- Draws two sprung bolts from under a boat's hopper doors. It moves 7 mm forward and back.
- Datum: a crank's upright axis, and the floor of the channel in which the part runs.
- Channel: 26.5 mm wide, closed 5.4 mm ahead of the axis and open aft. A fixed roof lies 13.4 mm above its floor.
- Crank: a 3 mm foot at a radius of 7 mm, straight aft when locked, turns by 90° to starboard. It ends 3.4 mm above the floor; its arm starts at 9.9 mm.
- Bolts: centred 6 mm to each side, 6 high, tips 33 mm aft. Shanks are 7 wide and 8.5 long, heads ahead of them 10 wide and 4.5 long. Each must give way 4.8 mm forward against its own 4 mm spring, which pushes with up to 2.4 N.
- Force: 5 N in use. If the part jams while locked, the crank, then close to dead centre, can push with about 300 N.
- Wet, without grease. 3,000 a year.

Bolts, springs and crank foot must all move within one small part that runs wet, so it is moulded in acetal. It is an upturned tray, 26 mm wide, whose pockets all open downward. The channel's floor closes them, and the mould needs no slides.

Each bolt's head has a room 9.3 mm long, its own 4.5 plus 4.8 of travel. The narrower way for the shank stops it from coming out. Side walls are at least 1.7 mm and the roof is 2 mm thick.

The foot works in a cross slot 7 mm aft of the axis, which turns the crank's swing into a straight pull. The slot is 3.3 mm wide at the underside and, by its draft, 3.4 mm at the top. There it is 11.4 mm long, from 2.2 mm to port of the axis to 9.2 mm to starboard, since the foot swings to starboard only. A wall about 3 mm thick surrounds it, from the roof down to the slide's underside.

A jam sets the slot's length and its wall. 300 N presses the round foot less than 0.05 mm into the slot's flat side, which does no harm, but it also bends the bar ahead of the slot. With a slot 18.25 mm long, cut in the roof alone, that bar would be 2.9 mm thick at the roof and 1.8 mm below. Even with its ends held fast it would be bent to about 150 N/mm², while acetal yields at about 65. The shorter bar is about 2.9 mm thick over its whole height of 8.25 mm. With its ends held fast and the foot at the worst place, it takes 4/27 x 300 x 11.4 = 507 N mm on a section of 8.25 x 2.9² / 6 = 11.6 mm³, which is about 44 N/mm².

Two rails rise from the roof to 0.2 mm under the fixed roof, so the slide cannot tip up. They stand far enough apart for the crank's arm to swing between them.

CAD program (build123d, mm):

```python
"""Latch slide. Upturned tray over the two bolts and their springs; the crank's foot runs in its cross slot. The crank's axis is at x = y = 0; z = 0 is the slide's underside, 0.05 above the channel's floor."""

import math
from build123d import *

PIN_DRAFT, SHUT_OFF = 0.55, 3  # the edge of an open end leans more, since the halves of the mould meet there
BAY_Z = 116.3
PIN_D = 3
HINGE_Z = BAY_Z - PIN_D / 2
DOOR_T = 3
DOOR_DROP = 2.8
CRANK_Y = 288
CRANK_R = 7
ROD_D = 3
BOLT_X, BOLT_Y, BOLT_T, BOLT_SHANK, BOLT_HEAD = 6, 255, 6, (7, 8.5), (10, 4.5)  # shank and head: width and length
BOLT_TRAVEL = 4.8
BOLT_PLAY = 0.3
SLIDE_W, SLIDE_T, SLIDE_WALL, SLIDE_Y = 26, 2, 1.8, (-28.7, -2.4)  # its ends are measured from the crank
SLOT_WALL = 3  # round the slot for the crank's foot, which can push with 300 N in a jam
SLIDE_Z = HINGE_Z - DOOR_DROP - DOOR_T - BOLT_T - 0.05


def slope(degrees):
    return math.tan(math.radians(degrees))


def rib(a, b, top, foot, t=1.2, draft=0.6):
    """An upright rib from a to b in plan, t thick at its free edge."""
    run = Vector(*b) - Vector(*a)
    grow = 2 * abs(top - foot) * slope(draft)
    middle = (Vector(*a) + Vector(*b)) / 2
    return Solid.make_loft([Wire.make_rect(run.length + g, t + g, Plane((middle.X, middle.Y, z), x_dir=run, z_dir=(0, 0, 1))) for z, g in ((top, 0), (foot, grow))], True)


def tapered(w, l, r, z0, z1, draft, at=(0, 0)):
    """A rounded rectangle w x l at z0 that widens toward z1 by its draft."""
    grow = abs(z1 - z0) * slope(draft)
    with BuildPart() as prism:
        for z, g in ((z0, 0), (z1, grow)):
            with BuildSketch(Plane((*at, z))):
                RectangleRounded(w + 2 * g, l + 2 * g, r + g)
        loft(ruled=True)
    return prism.part.solid()


def pair(*shapes):
    """Starboard features with their port twins."""
    return [twin for shape in shapes for twin in (shape, shape.mirror(Plane.YZ))]


def ahead_of_mouth(shape, way):
    """What lies ahead of the slide's open end, which leans forward with height (way = 1) or aft (-1)."""
    return shape.split(Plane((0, SLIDE_Y[0], 0), z_dir=(0, 1, -way * slope(SHUT_OFF))))


def foot_slot(grow=0.0):
    """The cross slot for the crank's foot, which swings to starboard only; with grow, the outside of its wall."""
    wide = ROD_D + 0.25 + 2 * grow
    return tapered(CRANK_R + 1 + wide, wide, ROD_D / 2, -1, BOLT_T + SLIDE_T + 1, PIN_DRAFT, (CRANK_R / 2, -CRANK_R))


def slide_pockets():
    """The rooms under the slide: for each bolt's shank and head, and round the wall of the foot's slot."""
    top, shoulder, long = BOLT_T + BOLT_PLAY - 0.05, BOLT_Y + BOLT_SHANK[1] - CRANK_Y, BOLT_HEAD[1] + BOLT_TRAVEL
    aft, fore = shoulder + long + SLIDE_WALL, SLIDE_Y[1] - SLIDE_WALL
    return [*pair(ahead_of_mouth(tapered(BOLT_SHANK[0] + BOLT_PLAY, long, 0.2, top, -1, PIN_DRAFT, (BOLT_X, SLIDE_Y[0])), 1),
                  tapered(BOLT_HEAD[0] + BOLT_PLAY, long, 0.2, top, -1, PIN_DRAFT, (BOLT_X, shoulder + long / 2))),
            tapered(SLIDE_W - 2 * SLIDE_WALL, fore - aft, 0.5, top, -1, PIN_DRAFT, (0, (aft + fore) / 2)) - foot_slot(SLOT_WALL)]


top = BOLT_T + BOLT_PLAY - 0.05 + SLIDE_T
with BuildPart() as slide:
    add(ahead_of_mouth(tapered(SLIDE_W, SLIDE_Y[1] - SLIDE_Y[0] + 1, 0.8, 0, top, -PIN_DRAFT, (0, sum(SLIDE_Y) / 2 - 0.5)), 1))
    add(slide_pockets(), mode=Mode.SUBTRACT)
    add(foot_slot(), mode=Mode.SUBTRACT)
    add(pair(rib((SLIDE_W / 2 - 1.2, SLIDE_Y[0] + 1), (SLIDE_W / 2 - 1.2, SLIDE_Y[1] - 1), BAY_Z - SLIDE_Z - 0.2, top, 1.6, 1)))  # rails under the fixed roof

result = slide.part
```
